- The axle on which a long hand lever turns between two cast aluminium lugs.
- Datum: the outer face of one lug.
- Lugs: outer faces 95 mm apart, inner faces 70 mm apart, bores 12.0 mm.
- Lever hub: 69 mm long, 12.0 mm bore. It bears only on 14.5 mm at each end.
- A standard 2.5 mm washer goes on the far side.
- Tightening must not draw the lugs together, or the lever binds.
- Load: up to 4,000 N across the axle, shared by both ends of the hub.
- Swings 112° each way, about 100 times a day, wet.
- Removable with ordinary spanners.
- 20,000 a year.

The lugs leave only 1 mm of side play, so a plain bolt would pinch the hub as soon as it was tightened. This is a shoulder bolt. Its plain shank is 97.5 mm long, exactly lugs plus washer, so the nut comes up against shoulder and washer together and can be tight without bending the lugs in.

The shank is 11.9 mm, a running fit in the 12 mm bores. Each end of the hub pushes with 2,000 N, 14 mm from the middle of its lug. That is 28 Nm, or 169 MPa in the shank, which stainless 304 carries.

At this volume the bolt is cold headed, the 19 mm hexagon trimmed and the M10 thread rolled. A neck 8 mm thick and 2.3 mm long, which heading can't form and which is turned before the thread is rolled, separates thread and shoulder, so that the nut reaches the shoulder before the thread runs out. The end is 15.5 mm long, for a nut 8 mm high.

CAD program (CadQuery, mm):

```python
"""Pivot bolt. A shoulder bolt: its plain shank runs through both lugs, the hub and the washer."""

import cadquery as cq
from math import sqrt

PIVOT_D = 12
PIVOT_PLAY = 0.1
BOLT_FLATS = 19
BOLT_HEAD_H = 7.5
HEX_CHAMFER = 1.1
BOLT_END_D = 10
BOLT_END_L = 15.5
BOLT_NECK_D, BOLT_NECK_L = 8, 2.3  # the nut meets washer and shoulder together, so it can't bend the lugs in
LUG_OUT = 47.5
PIVOT_WASHER_T = 2.5
BOLT_D, BOLT_GRIP = PIVOT_D - PIVOT_PLAY, 2 * LUG_OUT + PIVOT_WASHER_T


def hexagon(flats, height):
    prism = cq.Workplane("XY").polygon(6, 2 * flats / sqrt(3)).extrude(height)
    return (
        cq.Workplane("XY")
        .circle(flats / sqrt(3) + 0.01)
        .extrude(height)
        .edges("%CIRCLE")
        .chamfer(HEX_CHAMFER)
        .intersect(prism)
    )


def shank(d, length):
    return (
        cq.Workplane("XY")
        .circle(d / 2)
        .extrude(-length)
        .faces("<Z")
        .edges()
        .chamfer(min(0.12 * d, 0.6))
    )


bolt = (
    hexagon(BOLT_FLATS, BOLT_HEAD_H)
    .union(cq.Workplane("XY").circle(BOLT_D / 2).extrude(-BOLT_GRIP))
    .union(cq.Workplane("XY").circle(BOLT_NECK_D / 2).extrude(-BOLT_GRIP - BOLT_NECK_L))
    .union(shank(BOLT_END_D, BOLT_END_L - BOLT_NECK_L).translate((0, 0, -BOLT_GRIP - BOLT_NECK_L)))
)

result = bolt
```
